- Two of these, with an idler between them, carry the tilt drive across one cheek of a robot's wrist.
- Each sits on a hollow 30 mm shaft with a 6 × 4 × 14 key sunk 2.5 mm. Seen from the cheek's floor, the shaft ends at 18 mm.
- On one shaft the gear stops against a ball bearing's inner ring, level with the floor; the outer ring begins at about 42 mm across.
- Round the other shaft, screw heads on a 76 mm circle stand 2 mm above the floor.
- The idler has 48 teeth of module 2.5, 10 mm wide, from 8 to 18 mm above the floor, 120 mm from each shaft. The drive is 1:1.
- Peak torque 10.6 Nm at up to 2,625 rpm, in oil.
- Flank grinding isn't available.
- 3,000 a year.

A 1:1 drive at these centres means 48 teeth again. The force is small: 10.6 / 0.06 = 177 N, about 260 MPa of nominal contact pressure. So the gear is of 42CrMo4 tempered in the bar, with its bore ground and its teeth hobbed last, and it needs no later hardening.

The hub is 8 mm long and faces the floor. It puts the teeth level with the idler's, and 6 mm above the screw heads. At 38 mm across it presses on the bearing's inner ring and stays clear of the outer one. It also leaves 2.3 mm of steel over the keyway.

The gear reverses quickly, so weight at its rim is unwelcome. Six 25 mm holes on a 76 mm circle take out 0.23 kg, and leave more than 6 mm towards both the hub and the tooth roots.

The bore is 0.04 mm under the shaft, for a warm shrink fit.

The part in CadQuery (millimetres):

```python
"""Axis 5 wrist gear."""

import math
import cadquery as cq

SHRUNK = 0.04  # interference of a gear's hub


def polar(radius, angle):
    return radius * math.cos(math.radians(angle)), radius * math.sin(math.radians(angle))


GEARS_WRIST = (2.5, 48)  # module, teeth
BACKLASH = 0.06
GEAR_WIDTH = 10
OUTER_SHAFT = 30
KEY = (6, 4, 2.5)  # DIN 6885: width, height, depth in the shaft
HUB = (38, 8)  # diameter, height
WINDOWS = (76, 6, 25)  # circle, count, diameter
LEAD = 0.5  # chamfer on each edge


def half_tooth(module, teeth, radius, backlash):
    """Half the angle that an involute tooth takes up at this radius, in degrees."""
    involute = lambda angle: math.tan(angle) - angle
    base = module * teeth / 2 * math.cos(math.radians(20))
    return math.degrees((math.pi / 2 - backlash / module) / teeth + involute(math.radians(20)) - involute(math.acos(min(base / radius, 1))))


def toothed(module, teeth, start, end, backlash=BACKLASH):
    """An involute spur wheel, with a tooth on +x."""
    pitch = module * teeth / 2
    root, tip = pitch - 1.25 * module, pitch + module
    middle = 0.55 * root + 0.45 * tip

    def at(r, side, k):
        return polar(r, 360 * k / teeth + side * half_tooth(module, teeth, r, backlash))

    profile = cq.Workplane("XY", origin=(0, 0, start)).moveTo(*at(root, -1, 0))
    for k in range(teeth):
        if k:
            profile = profile.lineTo(*at(root, -1, k))
        profile = (
            profile.threePointArc(at(middle, -1, k), at(tip, -1, k))
            .lineTo(*at(tip, 1, k))
            .threePointArc(at(middle, 1, k), at(root, 1, k))
        )
    return profile.close().extrude(end - start)


module, teeth = GEARS_WRIST
hub_d, hub_end = HUB
end = hub_end + GEAR_WIDTH
hub = hub_d / 2
tip = module * (teeth + 2) / 2
bore = (OUTER_SHAFT - SHRUNK) / 2

# The blank's outer chamfers run on past the tips of the teeth
blank = (
    cq.Workplane("XZ")
    .polyline([
        (bore + LEAD, 0),
        (hub - LEAD, 0),
        (hub, LEAD),
        (hub, hub_end),
        (tip - LEAD, hub_end),
        (tip + LEAD, hub_end + 2 * LEAD),
        (tip + LEAD, end - 2 * LEAD),
        (tip - LEAD, end),
        (bore + LEAD, end),
        (bore, end - LEAD),
        (bore, LEAD),
    ])
    .close()
    .revolve(360, (0, 0, 0), (0, 1, 0))
)
wheel = blank.intersect(toothed(module, teeth, -1, end + 1))

circle, count, window_d = WINDOWS
windows = (
    cq.Workplane("XY", origin=(0, 0, hub_end - 1))
    .polarArray(circle / 2, 0, 360, count)
    .circle(window_d / 2)
    .extrude(GEAR_WIDTH + 2)
)

key_width, key_height, key_depth = KEY
keyway_top = OUTER_SHAFT / 2 - key_depth + key_height + 0.2
keyway = cq.Workplane("XY").box(keyway_top, key_width, end, centered=(False, True, False))

result = wheel.cut(windows).cut(keyway)
```
